The side frame of a tow crimper head straddles a base block: its rear post is pulled tight first, and its front post then stands 4 mm off the base's front face at two screws. This part fills that gap around a hollow dowel 7.98 mm across, which carries the lift, while an M6 screw inside the dowel clamps post, part and base with up to about 9 kN. The post is 20 mm wide, the lower screw's axis lies 9 mm above the base's underside and 6 mm below the edge of a pocket, the joint gets hosed down, and 160 pieces are needed a year.

Without a solid ring in the gap, the screw would bend the post toward the base. So the ring is 4 mm thick. Its 8.1 mm bore is 0.12 mm wider than the dowel; it slips over easily and leaves the lift to the dowel.

The outside is 14 mm, which stays within the 20 mm post and 2 mm above the base's underside. At the lower screw it overhangs the pocket's edge by 1 mm, a loss of only a few mm² of contact. Between its 0.3 mm chamfers each face keeps π/4 x (13.4² - 8.7²) = 82 mm², so 9 kN presses with about 110 N/mm², which 303 bears.

I turn it from 303 bar: it cuts freely and needs no plating in the wet.

CAD program (FreeCAD, mm):

```python
"""Post spacer."""

import FreeCAD as App
import Part
from FreeCAD import Vector

SLEEVE_D = 8
SPACER_BORE, SPACER_D, SPACER_T = SLEEVE_D + 0.1, 14, 4

bore = SPACER_BORE
d = SPACER_D
width = SPACER_T
edge = 0.3

piece = Part.makeCylinder(d / 2, width).cut(Part.makeCylinder(bore / 2, width))
rims = [e for e in piece.Edges if isinstance(e.Curve, Part.Circle)]
piece = piece.makeChamfer(edge, rims)

result = piece
Part.show(result)
```
